A small two-stage gearbox drives the main brush of a robot vacuum, and it needs a cover. Take the output axis as x 0, y 0, and the rim of the gear case as z 0, plus outward.

The case is a slot shape of 18.3 mm radius round x 2.3 and x 33.4, which its draft narrows to 18.17 mm at the rim. It has holes for ST2.2 screws at (7.5, ±14.5) and (48, 0). The cover carries a sintered bush, 8 mm outside and 4 mm long, for the output shaft, whose 4 mm tip ends at z 5.1. It also holds the free end of a 2 mm gear pin at x 18.6, which ends at z 1.0. Both gears end at z −0.5 and need 0.2 mm of end play.

At stall the bush takes about 14 N sideways. The chassis leaves 6 mm above the rim. The box is greased, runs in dusty air and is built 50,000 times a year.

Acetal is chosen because it holds a pressed bush and stands its oil. The cover is a plain two-plate moulding, a 2 mm plate of 18.15 mm radius. That is only 0.02 mm inside the case's rim, so moulding tolerances can let its edge stand slightly proud. Nothing mates with that edge, so this does no harm.

Two details set the gears' end play. The bush is pressed in until it stands 0.3 mm inside the rim, and a 5 mm pad round the pin stands equally far in. With the gears ending 0.5 mm below the rim, both have their 0.2 mm.

A 2 mm plate is short for a 4 mm bush, so a round boss of 11.5 mm thickens it to 3.7 mm there. The bush's 14 N then press on the wall with only 14 / (8 × 3.7) = 0.5 MPa. The bore is 7.91 mm, a press of 0.09 mm, and goes right through because the shaft's tip passes it.

The pin's hole is blind and leaves 0.8 mm of plate, so the pin can't work its way out. Three 2.5 mm holes take the screws.

CAD program (build123d, mm):

```python
"""Brush gear cover. z = 0 is the outer face of the gear case's floor; the case's rim lies at z = 12."""

from math import atan2, degrees, hypot
from build123d import *

WALL = 2
DRAFT = 0.6
SEAT_PRESS = 0.09
SMALL_CLEAR = 2.5
MODULE = 0.6
GEAR_Z = (2.5, 6.5, 10.5)
BIG_W = 3.5
SMALL_W = 5.5
PIN_D = 2
BUSH = (8, 4)
PIN_FLOOR = 1  # the pins are trapped between blind seats in case and cover
BRUSH_TEETH = (50, 20, 42)
BRUSH_CASE = (2.3, 33.4, 18.3, 12)
BRUSH_STAGE = MODULE * (BRUSH_TEETH[1] + BRUSH_TEETH[2]) / 2
BRUSH_SCREWS = [(7.5, 14.5), (7.5, -14.5), (48, 0)]


def disc(d, at=(0, 0)):
    return Sketch([Face(Wire.make_circle(d / 2, Plane((*at, 0))))])


def discs(d, points):
    return Sketch([disc(d, at).face() for at in points])


def slot(a, b, r):
    with BuildSketch() as outline:
        with Locations(((a[0] + b[0]) / 2, (a[1] + b[1]) / 2)):
            SlotCenterToCenter(hypot(b[0] - a[0], b[1] - a[1]), 2 * r, rotation=degrees(atan2(b[1] - a[1], b[0] - a[0])))
    return outline.sketch


def prism(outline, z0, z1, lean=DRAFT, on=Plane.XY):
    """The outline at z0, drawn to z1; its sides lean in on the way."""
    solids, root = [], Plane((0, 0, z0), z_dir=(0, 0, 1 if z1 > z0 else -1))
    for face in outline.faces():
        solid = Solid.extrude(face.translate((0, 0, z0)), (0, 0, z1 - z0))
        if lean:
            solid = solid.draft([f for f in solid.faces() if abs(f.normal_at().Z) < 0.5], root, lean)
        solids.append(solid.moved(on.location))
    return Part(solids)


def pad(outline, z0, z1, lean=DRAFT, on=Plane.XY):
    add(prism(outline, z0, z1, lean, on))


def pocket(outline, z0, z1, lean=DRAFT, on=Plane.XY):
    add(prism(outline, z0, z1, lean, on), mode=Mode.SUBTRACT)


def holes(d, points, z0, z1, on=Plane.XY):
    pocket(discs(d, points), z0, z1, 0, on)


def gear_lid(ends, r, z, screws, pins):
    """A gear case's cover: its pads set the gears' end play."""
    pad(slot(*ends, r - 0.15), z, z + WALL, 0)
    pad(disc(11.5), z + WALL, z + BUSH[1] - 0.3, 0)
    for at, top in pins:
        pad(disc(5, at), z, top + 0.2)
    holes(BUSH[0] - SEAT_PRESS, [(0, 0)], z, z + BUSH[1])
    holes(PIN_D + 0.05, [at for at, _ in pins], 0, z + PIN_FLOOR + 0.2)
    holes(SMALL_CLEAR, screws, z, z + WALL)


s0, s1, r, height = BRUSH_CASE
with BuildPart() as cover:
    gear_lid(((s0, 0), (s1, 0)), r, height, BRUSH_SCREWS, [((BRUSH_STAGE, 0), GEAR_Z[0] + BIG_W + SMALL_W)])

result = cover.part
```
